- Job: rear cross-member of an outdoor robot's welded frame. It carries the pivot of a rocking beam with two casters.
- Datum: middle of its top; x across, y rearward, z up.
- Two steel rails, 20 wide and 40 high, are welded to it. They are centred at x = ±216, end at y = -20 and have their tops at z = 0.
- Two hanger plates, 100 wide, are welded to it with their inner faces 40 apart, centred on y = 0. They hold the pivot at z = -132.
- Rubber buffers on the beam, 30 in diameter at x = ±125, rise to z = -60 at full rock and need a face to stop on.
- Deck screws: M5 from above at x = ±216, y = 0.
- Ribbed plastic caps are pushed into its two ends after painting.
- Load: 1.2 kN upward at the pivot.
- Rain and splashed dirt.
- 50 a year.

The hangers want two upright faces 40 mm apart, and the buffers want a flat underside 60 mm down. A 40 × 60 mm rectangular tube with 2 mm walls gives all three faces with one saw cut at each end. S235 welds to the rails without trouble.

The load works as a beam between the rails: 600 N × 216 mm = 130 N m. The tube's section modulus is about 6,200 mm³, so the stress is 21 MPa. A 20 mm square tube of the same wall would see about 180 MPa.

The length is 452 mm, so the ends finish flush with the rails' outer faces. Two 7 mm holes pass through the top wall only and take closed rivet nuts for the deck screws. The walls are too thin to tap, and closed nuts, with the caps in the ends, keep water out of the tube.

The model, in CadQuery:

```python
"""Caster bridge. The origin is the middle of the tube, 30 mm below the middle of its top; x across, y rearward, z up."""

import cadquery as cq


def pair(x, y):
    return [(x, y), (-x, y)]


tube = 20
tube_wall = 2
tube_r = 3
rail_x = 216
caster_y, bridge_w, bridge_h, bridge_l = 430, 40, 60, 2 * rail_x + tube
rivet_nut_d = 7
rail_screw_y = [30 + 80 * k for k in range(6)]

bridge_nut_spots = pair(rail_x, rail_screw_y[-1] - caster_y)

bore = (
    cq.Workplane("XY")
    .box(bridge_l, bridge_w - 2 * tube_wall, bridge_h - 2 * tube_wall)
    .edges("|X")
    .fillet(tube_r - tube_wall)
)
nut_holes = cq.Workplane("XY").pushPoints(bridge_nut_spots).circle(rivet_nut_d / 2).extrude(bridge_h)

result = (
    cq.Workplane("XY")
    .box(bridge_l, bridge_w, bridge_h)
    .edges("|X")
    .fillet(tube_r)
    .cut(bore)
    .cut(nut_holes)
)
```
